This cover closes the outer side of a camera pod on an indoor robot's left, as seen from its front. Distances are from the tilt axis and the robot's middle. It meets a frame 151 mm out, whose edge runs from 120 mm below the axis to 145 mm above and is about 150 mm deep at the waist; the frame has screw bosses 119 mm up at ±20 mm and 104 mm down at ±40 mm. Two round lens barrels, 48 and 36 mm across, point to the rear with their centres 142 mm out, 53 mm up and 45 mm down. Inside, a camera reaches 162 mm out and a radar 170 mm; the radar looks out through a dark pane, 94 mm wide and arched, from 42 to 103 mm up. The pod may stand 200 mm out at most, must shed drips, and 120 are needed a year.

For 120 a year of a shape that only fits one side, a mould doesn't pay, so I print it in PA12 and paint it. Printing also allows a curved shell with deep screw wells in one piece.

The wall is 2.5 mm. The shell bulges to 185 mm out at the waist, which clears the radar and stays inside the limit. It stands 0.3 mm off the frame, so paint doesn't bind in the seam. But the top slopes down toward the frame, so drips run across that gap, and left open it would let them in to the camera and radar. So once the cover is painted, its whole edge along the frame, the notches for the barrels included, gets self-adhesive closed-cell foam tape, 2.5 mm wide and 0.45 mm thick, which is squeezed to 0.3 mm.

Four posts, 9.5 mm thick, run from the frame to the wall. A 6.2 mm well goes down each to 2 mm above the frame, so short screws do and their heads are sunk out of sight. Round notches clear the barrels by 0.3 mm. The pane's opening has 0.15 mm of play all round, and the pane is bonded in from behind, where its rim also keeps drips out.

The model, in CadQuery:

```python
"""Left pod cover."""

import math
import cadquery as cq


def pair(x, *rest):
    return [(-x, *rest), (x, *rest)]


SEAM = 0.3  # foam tape, 0.45 thick, is squeezed in it and round the barrels
POD_ROWS = [(-130, 113, 163, 59), (-60, 107, 179, 73), (0, 106, 185, 77), (60, 106, 184, 71), (110, 108, 179, 57), (165, 114, 170, 36)]
POD_MID, POD_BAND, POD_WALL = 142, (133, 151), 2.5
POD_ENDS, POD_BLEND = [(95, -120), (200, -120), (200, 155), (163, 155, 12), (95, 96)], 2
POD_COVER_SCREWS = pair(20, 119) + pair(40, -104)
POD_WINDOW = [(-47, 42, 4), (47, 42, 4), (44, 103, 42), (-44, 103, 42)]
TURRETS = [(53, 48), (-45, 36)]
TURRET_FROM = 50
TURRET_PLAY = 0.6


def slab(points, plane, start, end, grow=0):
    """Extrudes an outline through corners (u, v), or (u, v, radius), grown by that much."""
    profile = cq.Workplane(plane).workplane(offset=start).polyline([p[:2] for p in points]).close()
    if grow:
        profile = profile.offset2D(grow, "intersection")
    body = profile.extrude(end - start)
    for p in points:
        if len(p) > 2:
            corner = profile.plane.toWorldCoords((p[0], p[1], (end - start) / 2))
            body = body.edges(cq.selectors.NearestToPointSelector(corner.toTuple())).fillet(p[2] + grow)
    return body


def rods(points, x, d, length):
    """Rods along X from the plane x, at points (y, z)."""
    return cq.Workplane("YZ", origin=(x, 0, 0)).pushPoints(points).circle(d / 2).extrude(length)


def pod_form(inset=0):
    sections = []
    for z, inner, outer, half in POD_ROWS:
        points = []
        for k in range(20):
            across, deep = math.sin(k * math.tau / 20), -math.cos(k * math.tau / 20)
            reach = (outer - POD_MID if across > 0 else POD_MID - inner) - inset
            points.append(cq.Vector(POD_MID + reach * math.copysign(abs(across) ** 0.9, across), (half - inset) * math.copysign(abs(deep) ** 0.9, deep), z))
        spline = cq.Edge.makeSpline(points, periodic=True, parameters=[float(k) for k in range(21)])
        sections.append(cq.Wire.assembleEdges([spline]))
    form = cq.Workplane(obj=cq.Solid.makeLoft(sections)).intersect(slab(POD_ENDS, "XZ", -100, 100, -inset))
    if not inset:
        # the rims of the end faces, without the lines where those run smoothly into each other
        form = (
            form.faces("not %BSPLINE")
            .edges()
            .filter(lambda e: e.geomType() != "LINE")
            .sort(lambda e: e.Center().x)
            .fillet(POD_BLEND)
        )
    return form


def pod_layer(x0, x1, turret_play):
    layer = (
        pod_form()
        .cut(pod_form(POD_WALL))
        .intersect(cq.Workplane(origin=(x0, 0, 0)).box(x1 - x0, 200, 400, centered=(False, True, True)))
    )
    for z, d in TURRETS:
        barrel = cq.Workplane("XZ", origin=(POD_MID, TURRET_FROM - 10, z)).circle((d + turret_play) / 2).extrude(-60)
        layer = layer.cut(barrel)
    return layer


def pod_posts(points, x, d):
    """Posts from the plane x to the pod's wall."""
    return rods(points, x, d, 50).intersect(pod_form(POD_WALL / 2))


def make_left_pod_cover():
    x = POD_BAND[1]
    return (
        pod_layer(x + SEAM, 200, TURRET_PLAY)
        .union(pod_posts(POD_COVER_SCREWS, x, 9.5))
        .cut(rods(POD_COVER_SCREWS, x, 3.2, 50))
        .cut(rods(POD_COVER_SCREWS, x + 2, 6.2, 50))
        .cut(slab(POD_WINDOW, "YZ", x + 8, 200, 0.15))
        .mirror("YZ")
    )


result = make_left_pod_cover()
```
